Vapour from an evaporating flask passes through this turning piece into a fixed condenser, under vacuum and at up to 200 rpm. Positions are from the large end of its NS 29/32 cone, which carries the full flask: 13 N acting 120 mm in front, with the axis level at worst. Behind that datum, a collet of 22 mm bore ends at 33 mm and has an inward bead, 21.2 mm across, from 33.5 to 35.7 mm; a seal lip for a 22 mm shaft rubs at 113 mm, and the vapour must leave inside a fixed 28.8 mm bore that begins at 161 mm. A retaining clip 3 mm thick, with a 25.2 mm ring, needs a step to pull against, close behind the cone. It meets hot solvents and a 121 °C autoclave; 2,000 a year.

Hot solvent, a ground cone and a rubbing seal all point to borosilicate glass 3.3. The tube is shaped on a glass lathe and annealed, then the cone and shank are ground to size from stock left on them.

The 22 mm shank has a 17 mm bore and is polished where the lip runs. Its tip tapers to 20.6 mm so that it enters the seal without cutting it, and it ends 177 mm behind the datum, 16 mm inside the condenser's bore. A groove 21.2 mm across takes the collet's bead and keeps the tube from sliding out.

That groove is the weakest section, with 2.1 mm of wall. The flask bends it with 13 N × 153.5 mm = 2,000 N·mm, and the stress is 3.6 MPa against the 7 MPa I allow for glass.

In front of the collet the tube grows to 25 mm outside and 20 mm inside. The step from there up to the 29.2 mm cone is what the clip hooks behind.

The part in build123d (millimetres):

```python
"""Vapour tube. z runs along its axis toward the flask; the brief's datum, the cone's large end, is at z = 77."""

from math import acos, sin, tan
from build123d import *

TUBE_D = 22
GROOVE = [(TUBE_D / 2, 40.6), (10.6, 41.3), (10.6, 43.5)]
CONE_D, CONE_L, CONE_Z = 29.2, 32, 77  # NS 29/32
CONE = [(CONE_D / 2, CONE_Z), (CONE_D / 2 - CONE_L / 20, CONE_Z + CONE_L)]
SHANK = [(10.3, -100), (TUBE_D / 2, -97.5), *GROOVE, (12.5, 45.4)]
TUBE_OUT = [*SHANK, (12.5, 73.5), (CONE_D / 2, 74.6), *CONE]
TUBE_BORE = [(8.5, -100), (8.5, 44), (10, 47), (10, 73), (11, 77), (10.6, CONE_Z + CONE_L)]
FACING = Rot(90, 0, 0)


def spans(points):
    """A profile as lines (a, b) and arcs (a, middle, b), with its corners rounded."""
    out, last = [], None
    for k, p in enumerate(points):
        here = Vector(*p[:2])
        if len(p) == 3:
            a, b = ((Vector(*points[i % len(points)][:2]) - here).normalized() for i in (k - 1, k + 1))
            half = acos(a.dot(b)) / 2
            start, end = here + a * (p[2] / tan(half)), here + b * (p[2] / tan(half))
            out += [(last, start)] * (last is not None) + [(start, here + (a + b).normalized() * (p[2] / sin(half) - p[2]), end)]
            last = end
        else:
            out += [(last, Vector(*p[2:]), here) if len(p) == 4 else (last, here)] * (last is not None)
            last = here
    return [s for s in out if (s[0] - s[-1]).length > 1e-6]


def outline(points):
    runs = spans(points)
    runs += [(runs[-1][-1], runs[0][0])] * ((runs[-1][-1] - runs[0][0]).length > 1e-6)
    face = Face(Wire([Edge.make_line(*s) if len(s) == 2 else Edge.make_three_point_arc(*s) for s in runs]))
    return face if face.normal_at().Z > 0 else -face


def turn(profile, mode=Mode.ADD, at=Location()):
    """Revolves a closed profile about z."""
    return add(at * Solid.revolve(FACING * outline(profile), 360, Axis.Z), mode=mode)


profile = TUBE_OUT + TUBE_BORE[::-1]

with BuildPart() as piece:
    turn(profile)

result = piece.part
```
